In a hollow robot joint this part holds the motor true to a strain wave gear; 400 are needed a year. Measured backward from the gear's rear face, it carries a 50 × 62 × 7 shaft seal at −10 to −3, a 65 mm bearing 7 wide at 0 to 7 that also takes thrust both ways, a 115 × 36 stator at 19 to 55 with windings 7 mm longer at each end, and a rear plate at 68 with a Ø115.04 spigot and six M4 screws on Ø124. It centres in a housing bore of Ø169.6 H6 and passes back through a Ø146 opening; twelve M6 gear screws on Ø158 run through it into the housing and carry 800 N m at the peak, with grease in front and a dry motor behind.

Everything here has to share one axis, so I turn pilot, bearing seat and stator bore in one chucking, from 6061-T6. The shape is a cup with a flange.

The flange is 10 mm thick and clamped between gear and housing, so the 800 N m passes through the clamp and not through the thin cup. Its pilot is Ø169.65, up to 0.05 mm over the bore: the housing is warmed to take it, and no play is left.

The bearing's outer ring sits between a shoulder and a snap ring groove, which holds thrust both ways. A hub reaches 10 mm into the gear for the seal, so the seal goes in from the front and can be changed there. The cup is Ø133 outside and Ø115.05 inside. That 9 mm wall takes the M4 threads on Ø124 and still clears the Ø146 opening. A step at 19 mm stops the stator, whose bore leaves 0.05 mm for adhesive.

CAD program (build123d, mm):

```python
"""Shoulder motor casing. Its z runs backward from the gear's front face, so the gear's rear face lies at z = 51."""

import math
from dataclasses import dataclass
from functools import cache
from build123d import *

CASING_PRESS = 0.05  # of a motor casing in its housing, whose seats are bored to H6
BOND = 0.05  # glue line on a diameter
CLOSE_BOND = 0.02  # the same where the seat must also centre
LEAD = 0.5  # lead-in chamfer
PITCH = {3: 0.5, 4: 0.7, 5: 0.8, 6: 1, 10: 1.5, 12: 1.75, 16: 2, 20: 1.5, 25: 1.5}
CLEARANCE = {3: 3.4, 4: 4.5, 5: 5.5, 6: 6.6, 10: 11, 12: 13.5}
SUNK = 0.4  # countersunk heads lie this far under a round face


@dataclass(frozen=True)
class Coupling:
    neck_d: float
    bore: float
    screw: int
    screw_length: int
    screws: int
    pin_d: int
    pin_length: int
    pin_depth: float

    @property
    def seat_d(self):
        return self.neck_d - 2 * BAND_WALL

    @property
    def band_bore(self):
        return self.seat_d - BAND_GRIP

    @property
    def angles(self):
        return [(k + 0.5) * 360 / self.screws for k in range(self.screws)]

    @property
    def thread_depth(self):
        return self.screw_length + SUNK - (self.seat_d - self.bore) / 2 + 2 * PITCH[self.screw]


SPIGOT = 15  # length of every spigot, and width of the band seat
BAND_WALL = 1.5
BAND_GRIP = 1.8  # a cover band's bore is so much under its seat
LARGE = Coupling(168, 154, 5, 16, 16, 4, 10, 6)


@dataclass(frozen=True)
class Core:
    """The hollow shaft and the electronics, which joints of different torque share."""
    name: str
    journal: int
    bearing: str
    bearing_d: int
    seal_d: int
    seal_width: int
    shaft_bore: int
    rotor_bore: int
    brake_seat: int
    flats: int
    tail_d: int
    tail_bearing: str
    tail_bearing_d: int
    tube_d: int
    tube_seat: int
    cable_bore: int
    cam_screw: int
    cam_pcd: int
    ring_d: int
    post_pcd: float
    board_d: int
    phase: float  # diameter of a motor's wires
    wire: float  # and of the supply's
    lane: float  # from lead to lead in a wire grip
    grip_press: float  # and its squeeze on the diameter
    bend: int  # radius in which these wires are laid
    power_plug: str
    motor_plug: str

    plan = property(lambda c: BOARD_PLANS[c.name])
    snap_d = property(lambda c: c.journal - 2 * SNAP_DEPTH)
    bore_snap_d = property(lambda c: c.bearing_d + 2 * BORE_SNAP_DEPTH)


BIG_CORE = Core("Large", journal=50, bearing="6810", bearing_d=65, seal_d=62, seal_width=7, shaft_bore=34, rotor_bore=55, brake_seat=48, flats=45, tail_d=44,
                tail_bearing="6706", tail_bearing_d=37, tube_d=32, tube_seat=30, cable_bore=25, cam_screw=4, cam_pcd=42, ring_d=62, post_pcd=109, board_d=120,
                phase=4, wire=4, lane=5, grip_press=1.6, bend=12, power_plug="XT60", motor_plug="MR60")
GAP = 2  # between a housing and the next neck
BEARING_WIDTH = 7
TAIL_BEARING_WIDTH = 4
CASING_STEP = 0.4  # a motor casing's seat is so much narrower than the gear's
SNAP_GROOVE, SNAP_DEPTH = 1.6, 0.75  # width of a snap ring's groove, and its depth in the shaft
BORE_SNAP_DEPTH = 0.6
SNAP_ROOM = 3  # for a snap ring on each side of the front bearing
PLATE_THICK = 11
PLATE_SPIGOT = 3
RING_HUB = 5  # length of the motor encoder ring's seat, and height of both rings over the shaft's end
GEAR_SCREWS, SPLINE_SCREWS = 12, 16  # the reducer's own hole patterns
PLATE_ANGLES = range(30, 360, 60)
POST_ANGLES = (60, 180, 300)  # standoffs


@dataclass(frozen=True)
class Joint:
    name: str
    core: Core
    output: Coupling
    size: int  # of the strain wave gear
    ratio: int
    gear_d: int
    gear_length: int
    gear_pcd: int
    gear_screw: int
    gear_screw_length: int
    gear_grams: int
    gear_average: int  # its limits for the average and the repeated peak torque
    gear_peak: int
    race_d: int
    hat: int  # thickness of the flexspline's flange
    teeth_d: int
    spline_d: int
    spline_length: int
    spline_pcd: int
    output_screw_length: int
    cam_screw_length: int
    collar_d: int
    lip_d: int
    flange: int  # thickness of the motor casing's flange
    ledge_d: float
    ledge_length: int
    casing_d: int
    plate_screw: int
    motor_d: int
    stack: int
    winding: int
    air_gap_d: int
    motor_torque: float
    motor_grams: int
    brake_d: int
    brake_torque: float
    brake_watts: int
    brake_grams: int
    post: int
    rated: int
    peak: int
    speed: int
    ear_turn: int = 0  # from the standoffs to the brake's ears, where their screws have no room inside them

    ledge = property(lambda j: j.gear_length + j.flange)
    race_z = property(lambda j: j.spline_length + 2)  # front of the bearing's outer ring
    bore_snap_z = property(lambda j: j.ledge - SNAP_ROOM)
    front_z = property(lambda j: j.bore_snap_z - BEARING_WIDTH)  # of the rotor's front bearing
    seal_z = property(lambda j: j.front_z - SNAP_ROOM - j.core.seal_width)
    snap_z = property(lambda j: j.front_z - SNAP_GROOVE)
    stack_z = property(lambda j: j.ledge + j.winding + 2)
    plate_z = property(lambda j: j.stack_z + j.stack + j.winding + 3)
    casing_end = property(lambda j: j.plate_z + PLATE_SPIGOT)
    plate_back = property(lambda j: j.plate_z + PLATE_THICK)
    plate_pcd = property(lambda j: (j.casing_d + j.motor_d) / 2)
    plate_screw_length = property(lambda j: 16 if j.plate_screw == 4 else 14)
    brake_pcd = property(lambda j: j.brake_d + 8)
    brake_angles = property(lambda j: [a + j.ear_turn for a in POST_ANGLES])
    reader_z = property(lambda j: j.plate_back + j.post)
    tail = property(lambda j: j.reader_z - 2 - RING_HUB)  # rear end of the rotor shaft
    tail_bearing_z = property(lambda j: j.tail - RING_HUB - TAIL_BEARING_WIDTH)  # clear of the encoder ring's set screws
    lead_r = property(lambda j: round((j.air_gap_d + j.motor_d) / 4))  # where the wires leave the windings
    output_screw_z = property(lambda j: j.gear_screw + 0.5 - SPIGOT - GAP)
    cam_screw_z = property(lambda j: j.core.cam_screw + 1)
    spline_angles = property(lambda j: [j.output.angles[0] + (k + 0.5) * 360 / SPLINE_SCREWS for k in range(SPLINE_SCREWS)])  # between the radial screws


SHOULDER = Joint("Shoulder", BIG_CORE, LARGE, size=40, ratio=120, gear_d=170, gear_length=51, gear_pcd=158, gear_screw=6, gear_screw_length=55, gear_grams=5100, gear_average=586, gear_peak=802,
                 race_d=140, hat=4, teeth_d=102, spline_d=135, spline_length=17, spline_pcd=122, output_screw_length=40, cam_screw_length=20, collar_d=160, lip_d=180,
                 flange=10, ledge_d=146, ledge_length=12, casing_d=133, plate_screw=4, motor_d=115, stack=36, winding=7, air_gap_d=88, motor_torque=6, motor_grams=1800,
                 brake_d=86, brake_torque=10, brake_watts=20, brake_grams=750, post=40, rated=540, peak=800, speed=120)


@dataclass(frozen=True)
class BoardPlan:
    """A drive board as seen from the cap. All its plugs are on this side; its other parts face the motor."""
    land: tuple  # x, y, length and width of the bare board over the bridge
    motor: tuple  # x, y of the back of the motor's plug, which faces -y
    motor_rise: int  # y at which its wires come up past the rim
    tube: int  # from the axis to the back of the plug that faces the centre hole
    neck: int  # the same for the plug that faces the neck
    sockets: dict  # x, y and turn of the upright ones
    rises: dict  # x, y at which their leads come up past the rim
    notches: tuple  # in the rim, from corner to corner


BOARD_PLANS = {
    "Large": BoardPlan(land=(-18, 33, 40, 15), motor=(-28, 9), motor_rise=-45, tube=52, neck=20,
                       sockets={"tube bus": (16, 18, 0), "neck bus": (39, -21, 0), "encoder": (41, 16, 0), "brake": (45, 27, 90), "thermistor": (-44, -30, 90)},
                       rises={"neck bus": (54.5, -10), "encoder": (54, 10), "brake": (52, 14.5), "thermistor": (-39, -41)},
                       notches=((47.5, -13.5, 70, 17.5), (-70, -70, -18.5, -38))),
    "Wrist": BoardPlan(land=(-9.5, 19, 24, 10), motor=(-17, 7), motor_rise=-27, tube=34, neck=9,
                       sockets={"tube bus": (9, 17.5, 0), "neck bus": (17, -18, 90), "encoder": (19, 11.5, 0), "brake": (21.5, 21, 90), "thermistor": (-28, -15, 90)},
                       rises={"neck bus": (32, -7.5), "encoder": (31.5, 6.5), "brake": (31, 10.5), "thermistor": (-23.5, -23.5)},
                       notches=((28.5, -10, 45, 13), (-45, -45, -11, -21.5)))}


def half_section(points):
    """The section of a round piece, from corners (diameter, z), (diameter, z, chamfer) or (diameter, z, 0, radius)."""
    with BuildSketch(Plane.XZ) as section:
        with BuildLine():
            Polyline(*[(p[0] / 2, p[1]) for p in points], close=True)
        make_face()
        for d, z, *edge in points:
            if edge:
                corner = section.vertices().sort_by_distance((d / 2, z, 0))[0]
                if len(edge) == 2:
                    fillet(corner, edge[1])
                else:
                    chamfer(corner, edge[0])
    return section.sketch


def polar(r, angle):
    return r * math.cos(math.radians(angle)), r * math.sin(math.radians(angle))


def spaced(count):
    return [k * 360 / count for k in range(count)]


def on_circle(pcd, angles, z, facing=1):
    """Places on a bolt circle; each z axis points out of the face, up (1) or down (-1)."""
    return [Pos(*polar(pcd / 2, a), z) * Rot(0 if facing > 0 else 180, 0, 0) for a in angles]


def thread_depth(m, length, grip):
    return length - grip + 2 * PITCH[m]


class Cutter(BasePartObject):
    """A round hole along -z from its corners (diameter, z)."""

    def __init__(self, *corners):
        (d0, z0), (d1, z1) = corners[:2]
        mouth = (d0 + (d0 - d1) / (z0 - z1) * 0.3, z0 + 0.3)  # it starts just above the face
        outline = Wire.make_polygon([(0, 0, mouth[1]), *[(d / 2, 0, z) for d, z in (mouth, *corners[1:])], (0, 0, corners[-1][1])])
        super().__init__(Solid.revolve(Face(outline), 360, Axis.Z), mode=Mode.SUBTRACT)


class TappedHole(Cutter):
    """A blind thread, drilled three pitches deeper."""

    def __init__(self, m, depth):
        super().__init__((m, 0), (m, -depth), (m - PITCH[m], -depth), (m - PITCH[m], -depth - 3 * PITCH[m]))


class PlainHole(Cutter):
    def __init__(self, d, depth):
        super().__init__((d, 0), (d, -depth))


def casing_pilot(j):
    return j.gear_d - CASING_STEP + CASING_PRESS


def casing_section(j):
    """The bearing goes in from the motor's side; the seal from the gear's, flush with the hub."""
    c, pilot = j.core, casing_pilot(j)
    seat, land_z = c.bearing_d + CLOSE_BOND, j.bore_snap_z + SNAP_GROOVE
    return [(c.seal_d, j.seal_z, LEAD), (c.bearing_d + 6, j.seal_z, LEAD), (c.bearing_d + 6, j.gear_length), (pilot, j.gear_length, LEAD), (pilot, j.ledge, LEAD),
            (j.casing_d, j.ledge), (j.casing_d, j.casing_end, LEAD), (j.motor_d + BOND, j.casing_end, LEAD), (j.motor_d + BOND, j.stack_z), (j.motor_d - 3, j.stack_z),
            (j.motor_d - 3, j.ledge), (seat, j.ledge, LEAD), (seat, land_z), (c.bore_snap_d, land_z), (c.bore_snap_d, j.bore_snap_z), (seat, j.bore_snap_z),
            (seat, j.front_z), (c.seal_d, j.front_z, 0.3)]


def plate_thread(j):
    return thread_depth(j.plate_screw, j.plate_screw_length, PLATE_THICK - PLATE_SPIGOT)


@cache
def make_motor_casing(j):
    with BuildPart() as casing:
        revolve(half_section(casing_section(j)), Axis.Z)
        with Locations(*on_circle(j.gear_pcd, spaced(GEAR_SCREWS), j.gear_length, -1)):
            PlainHole(CLEARANCE[j.gear_screw], j.flange)
        with Locations(*on_circle(j.plate_pcd, PLATE_ANGLES, j.casing_end)):
            TappedHole(j.plate_screw, plate_thread(j))
    return casing.part


result = make_motor_casing(SHOULDER)
```
